Two 22 mm handle tubes meet end to end at the middle of a cart, each stopping 1 mm short of it, and this piece joins them. It stays on the far tube for good. The near tube comes in sideways, moving toward the user, and must lock by itself through a 6 mm spring button on its top, 25 mm from the middle, which stands 4.5 mm proud. A thumb releases it. Rubber grips begin 50 mm from the middle on both sides, with 56 mm flanges. Lifting by the grips bends the joint with about 27 Nm. It must stand salt air and knocks; 3,000 a year.

A tube that arrives sideways needs a channel, and a channel is an extrusion: 6063-T6, sawn to 96 mm, which fits between the grips, then milled, tumbled and anodised.

The slot is 22.4 mm high, a close fit on the tube. Its lips are 8.8 mm thick and carry the bending over the 47 mm of near tube inside, with a couple of at least 570 N. Toward the open side the slot flares to 32 mm. The button's top is 15.5 mm above the tube's axis, so it enters under the flare and is pressed down as the tube slides home.

It then springs into a 6.5 mm hole. A 20 mm thumb recess, 7.5 mm deep, leaves 1.3 mm of metal there (0.5 mm at its edge toward the mouth, where the flare has begun), so the button stands 3 mm proud of the recess but 4.5 mm below the coupler's top, safe from knocks. Two 5 mm cross holes, 26 mm apart, take pins that hold the far tube.

CAD program (CadQuery, mm):

```python
"""Coupler."""

import cadquery as cq

TUBE_D = 22
BUTTON_D = 6
BUTTON_STAND = 4.5
COUPLER_L, COUPLER_H, COUPLER_BACK, COUPLER_MOUTH, COUPLER_SLOT = 96, 40, 19, 18, TUBE_D + 0.4
COUPLER_BUTTON_Y, COUPLER_PIN_Y, COUPLER_RELIEF, PIN_D = -25, (12, 38), 2.5, 5
THUMB_D, THUMB_DEEP = 20, 7.5


def coupler_section():
    """A U round the handle tube, open toward -x, away from the user; the flared mouth presses the button in. Its bottom is relieved, so that a push doesn't lever on the button."""
    slot, flare = COUPLER_SLOT / 2, BUTTON_STAND + 0.3
    half = [(COUPLER_RELIEF, slot), (2 * flare - COUPLER_MOUTH, slot), (-COUPLER_MOUTH, slot + flare)]
    return (
        cq.Sketch()
        .push([((COUPLER_BACK - COUPLER_MOUTH) / 2, 0)])
        .rect(COUPLER_BACK + COUPLER_MOUTH, COUPLER_H)
        .reset()
        .vertices()
        .fillet(1.5)
        .reset()
        .push([(COUPLER_RELIEF, 0)])
        .circle(slot, mode="s")
        .reset()
        .polygon([*half, *[(x, -z) for x, z in half[::-1]], half[0]], mode="s")
    )


coupler = (
    cq.Workplane("XZ")
    .placeSketch(coupler_section())
    .extrude(COUPLER_L / 2, both=True)
    .copyWorkplane(cq.Workplane("XY", origin=(0, 0, COUPLER_H / 2)))
    .pushPoints([(0, y) for y in COUPLER_PIN_Y])
    .hole(PIN_D)
    .pushPoints([(0, COUPLER_BUTTON_Y)])
    .cboreHole(BUTTON_D + 0.5, THUMB_D, THUMB_DEEP, COUPLER_H / 2)
)

result = coupler
```
